This shell is the outward half of a ward robot's left forearm and flipper-like hand. Sizes are from the shoulder axis at the arm's seam plane, where an inner half meets it. A sleeve whose hem is 81 mm below the axis must cover its upper end. Screws of 2.9 mm come from the inner side and end 13.5 outward. Three pass a metal plate whose outer face is 6 outward: 24 behind and 44 ahead, both 105 below, and 40 ahead, 160 below. Three more join the halves at the hand: 125 ahead, 217 below, and 125 and 86 ahead, 251 below. An oval light, its lens 63.7 x 31.7, shines outward 97 ahead and 221 below, its long axis rising 55 degrees toward the back. A patient may tug here sideways with 50 N. Keep within 330 of the axis. 50 a year.

A 50 N tug at the light tries to pry the shell off the metal plate. If the hand's screws gave no help, the lowest plate screw would take 50 x (221 - 105) / 55 = 105 N. It has 7.5 mm of thread in a 7 mm boss; I expect that to hold, and a pull test has to show it. The three hand screws bite into bosses that start at the seam, with 13.5 mm of thread, and keep the two halves closed below the plate.

I print the shell in PA12, because bosses of several lengths on a curved 2 mm wall would need a costly mould for 50 pieces. It is filled and painted.

The shell ends 71 mm below the axis, so it runs 10 mm up into the sleeve. From there it sweeps forward to a rounded tip about 300 from the axis. The oval opening is cut straight outward at 64 x 32, so that the light's lens fits from inside, with 0.15 mm all round for glue.

The part in CadQuery (millimetres):

```python
"""Left outer forearm, drawn where it stands on the robot: x outward from the robot's middle, y back, z up from the floor.

The shoulder axis meets the seam plane at (215, -18, 935).
"""

import math
import cadquery as cq

PILOT = {2.2: 1.8, 2.9: 2.4}  # holes for screws that cut their own thread
ARM_SPLIT = 215  # x of the seam between an arm's inner and outer halves
ARM_ROWS = tuple((z, front, rear, inner, outer, ARM_SPLIT, full) for z, front, rear, inner, outer, full in [
    (657, -142, -116, 212, 224, 2.2), (663, -153, -98, 210, 234, 2.2), (682, -161, -74, 208, 244, 2.3), (716, -156, -44, 206, 254, 2.4),
    (780, -124, 6, 204, 263, 2.4), (854, -87, 46, 204, 267, 2.4), (910, -65, 52, 204, 259, 2.4), (946, -47, 44, 204, 242, 2.4),
    (965, -31, 28, 206, 227, 2.3), (973, -12, 12, 210, 219, 2.1)])
PRINT_WALL = 2
SPINE_T = 6
SLEEVE_Z, SLEEVE_LAP = 854, 10
FOREARM_SCREWS = [(6, 830), (-62, 830), (-58, 775)]
TIP_SCREWS = [(-143, 718), (-104, 684), (-143, 684)]
HAND_LENS_AT, HAND_LENS, HAND_LENS_TURN, HAND_BOARD_X = (-115, 714), (64, 32), 55, 226


def rounds(points, d, start, end):
    """Bosses at (y, z) points, from start to end along x."""
    return cq.Workplane("YZ", origin=(start, 0, 0)).pushPoints(points).circle(d / 2).extrude(end - start)


def even(rows, count):
    """Rows at even steps, on smooth curves through the given ones."""
    steps = [math.hypot(b[0] - a[0], max(abs(v - u) for u, v in zip(a[1:5], b[1:5]))) for a, b in zip(rows, rows[1:])]
    rates = [[(v - u) / h for u, v in zip(a, b)] for a, b, h in zip(rows, rows[1:], steps)]
    slopes = [rates[0], *([(p * k + q * h) / (h + k) for p, q in zip(a, b)] for a, b, h, k in zip(rates, rates[1:], steps, steps[1:])), rates[-1]]
    out = []
    for i in range(count):
        s, k = i * sum(steps) / (count - 1), 0
        while k < len(steps) - 1 and s > steps[k]:
            s, k = s - steps[k], k + 1
        t, h = s / steps[k], steps[k]
        weights = ((1 + 2 * t) * (1 - t) ** 2, t * t * (3 - 2 * t), t * (1 - t) ** 2 * h, t * t * (t - 1) * h)
        out.append([sum(w * v for w, v in zip(weights, values)) for values in zip(rows[k], rows[k + 1], slopes[k], slopes[k + 1])])
    return out


def spot(row, angle):
    z, x0, x1, y0, y1, mid, full = row
    c, s = math.cos(angle), math.sin(angle)
    r = (abs(c) ** full + abs(s) ** full) ** (-1 / full)
    return cq.Vector((x0 + x1) / 2 + (x1 - x0) / 2 * r * c, mid + (y1 - mid if s > 0 else mid - y0) * r * s, z)


def skin(rows, wall, count):
    """A smooth solid along z through rows, wall smaller all over."""
    rows, rings = even(rows, count), []
    angles = [math.pi * k / 16 for k in range(-8, 24)]
    for i, row in enumerate(rows):
        below, above, points = rows[max(i - 1, 0)], rows[min(i + 1, count - 1)], []
        for a in angles:
            out = (spot(row, a + 0.01) - spot(row, a - 0.01)).cross(spot(above, a) - spot(below, a)).normalized()
            point = spot(row, a) - out * wall
            if i in (0, count - 1):
                point = cq.Vector(point.x, point.y, row[0] + (-wall if i else wall))
            points.append(point)
        curve = cq.Edge.makeSpline(points, periodic=True, parameters=list(range(len(points) + 1)))
        rings.append(cq.Wire.assembleEdges([curve]))
    return cq.Solid.makeLoft(rings)


def arm_skin(wall=0):
    """The left arm; its rows run fore and aft, so x and y change places."""
    return cq.Workplane(obj=skin(ARM_ROWS, wall, 28).mirror(cq.Vector(1, -1, 0)))


ARM_SCREW_X = ARM_SPLIT - 2.5  # seat of the shell screws' heads
HAND = cq.Plane(
    origin=(HAND_BOARD_X, *HAND_LENS_AT),
    xDir=(0, math.cos(math.radians(HAND_LENS_TURN)), math.sin(math.radians(HAND_LENS_TURN))),
    normal=(1, 0, 0),
)


def make_left_outer_forearm():
    """The outer half of the forearm, with a boss at each screw."""
    bottom, top = 640, SLEEVE_Z + SLEEVE_LAP
    return (
        cq.Workplane("XY", origin=(ARM_SPLIT, -200, bottom))
        .box(300 - ARM_SPLIT, 300, top - bottom, centered=False)
        .cut(arm_skin(PRINT_WALL))
        .union(rounds(FOREARM_SCREWS, 7, ARM_SPLIT + SPINE_T, 290))
        .union(rounds(TIP_SCREWS, 7, ARM_SPLIT, 290))
        .intersect(arm_skin())
        .cut(rounds(FOREARM_SCREWS + TIP_SCREWS, PILOT[2.9], ARM_SPLIT, ARM_SCREW_X + 17))
        .cut(cq.Workplane(HAND).ellipse(HAND_LENS[0] / 2, HAND_LENS[1] / 2).extrude(50))
    )


result = make_left_outer_forearm()
```
